When a hand pump draws 100 mL out of a reagent bottle in 3 s, this part must let the same volume of air back in with less than 5 mbar of loss, and it must come out with a coin so that a drying tube can take its place. Measured inwards from the flat floor of a round recess in the pump's casing, a 10.4 mm clearance hole leads to an M10 × 1 thread in the valve block, which starts at 2.5 mm and opens at 9.5 mm into an air chamber with 4 mm of free depth; the recess is 14.4 mm wide at its floor and about 5 mm deep, and nothing may stand out of it. Reagent vapour, finger-tight torque and autoclaving at 121 °C are its only loads, and 8,000 are needed a year.

Air has to pass through a screw that also fills its port, so the screw is hollow. At 33 cm³/s a 2 mm hole gives 10.6 m/s, a dynamic pressure of about 0.7 mbar, well inside the 5 mbar.

It is moulded in PP, which bears the vapour and 121 °C. Below the head the bore opens to between 5.2 and 5.6 mm, which keeps the wall under the thread's crests at 2.2 to 2.4 mm instead of a solid 10 mm plug that would sink as it cools.

The shank is 10 mm long, so it uses the whole thread and ends 0.5 mm inside the chamber, where its bore is open. The head is 13.6 mm across, 0.4 mm clear a side at the recess floor, and 3.6 mm high, so it stays below the casing's surface. A slot 2.2 mm wide and 1.7 mm deep takes the coin.

The part in build123d (millimetres):

```python
"""Vent screw."""

from build123d import *

VENT_D = 10
VENT_LENGTH = 10
VENT_HEAD = 13.6
SUBTRACT = Mode.SUBTRACT


def outline(plane, *points):
    """A closed outline on a plane; a third number rounds that corner."""
    with BuildSketch(plane) as sketch:
        Polygon(*[p[:2] for p in points], align=None)
        for p in points:
            if len(p) == 3:
                fillet(sketch.vertices().sort_by_distance((*p[:2], 0))[0], p[2])
    return sketch.sketch


def turned(*points, mode=Mode.ADD):
    return revolve(outline(Plane.XZ, *points), Axis.Z, mode=mode)


with BuildPart() as screw:
    turned((2.8, -VENT_LENGTH), (VENT_D / 2 - 0.5, -VENT_LENGTH), (VENT_D / 2, 0.5 - VENT_LENGTH), (VENT_D / 2, 0), (VENT_HEAD / 2, 0),
           (VENT_HEAD / 2 - 0.1, 3.6, 0.8), (1, 3.6), (1, 0.5), (2.6, -0.5))
    with Locations((0, 0, 3.6)):  # coin slot
        Box(VENT_HEAD + 1, 2.2, 3.4, mode=SUBTRACT)

result = screw.part
```
